Inside the sealed chamber of a pool robot, a 36 mm brushed motor stands with its shaft down, and this part holds it without any screw going through the chamber's floor. From the shaft's axis: the motor has a 13 mm pilot, 4 mm long, that must pass through to a seat in the floor, and two M3 threads, 5 mm deep, at ±12.5 mm across the chamber. Four plastic posts, about 6.3 mm across, rise at ±10 mm across and at 30 mm behind and 58.5 mm in front; a carrier screwed to them clamps the part from above, onto four ribs that run across the floor. The ribs are 3.3 mm high and lie 14 and 30 mm behind the shaft and 22 and 58.5 mm in front.

The room is 36 mm wide, and 4.8 mm high from the floor to the motor's face, screw heads of 2.4 mm included. Stall torque is 0.08 N m, and the motor sheds about 6 W. The air is dry. 30,000 a year.

A flat plate between motor and floor takes the two M3 screws from below, and the posts locate it. Steel suits this better than plastic: it does not creep under the screw heads, and it carries some of the motor's 6 W away from the shaft end. At 1.52 mm thick it leaves 3.3 mm below it, enough for the 2.4 mm heads, and an M3 x 5 screw still enters the motor by 3.5 mm.

The plate is 34 x 101.5 mm, 1 mm clear of each wall and just long enough to take in all four posts. Their holes are 6.6 mm. At stall the posts hold 0.08 N m at more than 30 mm from the shaft, under 3 N in all. A 13.3 mm hole clears the pilot, which is centred by the floor's seat and not by the plate.

No web is narrower than 2.8 mm, so one stroke of a compound die blanks and pierces it. Galvanised strip is protection enough in dry air.

CAD program (build123d, mm):

```python
"""Motor plate. Lies on z = 0. It takes the motor's screws, so that none pierces the base, and spreads the motor's heat."""

import math
from build123d import *

MOTOR_PILOT = (13, 4)
MOTOR_PITCH = 25
MOTOR_PLATE, MOTOR_PLATE_THICK = [(17, -65, 4), (17, 36.5, 4)], 1.52
POST_HOLE_D, MOTOR_HOLE_D = 6.6, 3.4
CRADLE_POSTS = [(10, -58.5), (-10, -58.5), (10, 30), (-10, 30)]


def mirrored(half):
    """The whole outline from its right half."""
    return half + [(-u, v, r) for u, v, r in reversed(half) if u]


def sketch(outline, height=0, plane=Plane.XY):
    """The face inside an outline."""
    corners = [plane.from_local_coords((u, v, height)) for u, v, _ in outline]
    bends = []
    for k, (_, _, r) in enumerate(outline):
        at = corners[k]
        back, on = (corners[k - 1] - at).normalized(), (corners[(k + 1) % len(corners)] - at).normalized()
        half = math.radians(back.get_angle(on)) / 2
        run = r / math.tan(half)
        bends.append((at + back * run, at + (back + on).normalized() * (r / math.sin(half) - r) if r else at, at + on * run))
    edges = []
    for k, bend in enumerate(bends):
        edges += [Edge.make_line(bends[k - 1][2], bend[0])] + ([Edge.make_three_point_arc(*bend)] if outline[k][2] else [])
    return Face(Wire(edges))


def each_side(places):
    return [(side * x, y) for x, y in places for side in (1, -1)]


MOTOR_SCREWS = each_side([(MOTOR_PITCH / 2, 0)])
MOTOR_PLATE_HOLES = [(MOTOR_PILOT[0] + 0.3, (0, 0)), *((MOTOR_HOLE_D, at) for at in MOTOR_SCREWS), *((POST_HOLE_D, at) for at in CRADLE_POSTS)]

with BuildPart() as plate:
    with BuildSketch():
        add(sketch(mirrored(MOTOR_PLATE)))
        for d, at in MOTOR_PLATE_HOLES:
            with Locations(at):
                Circle(d / 2, mode=Mode.SUBTRACT)
    extrude(amount=MOTOR_PLATE_THICK)

result = plate.part
```
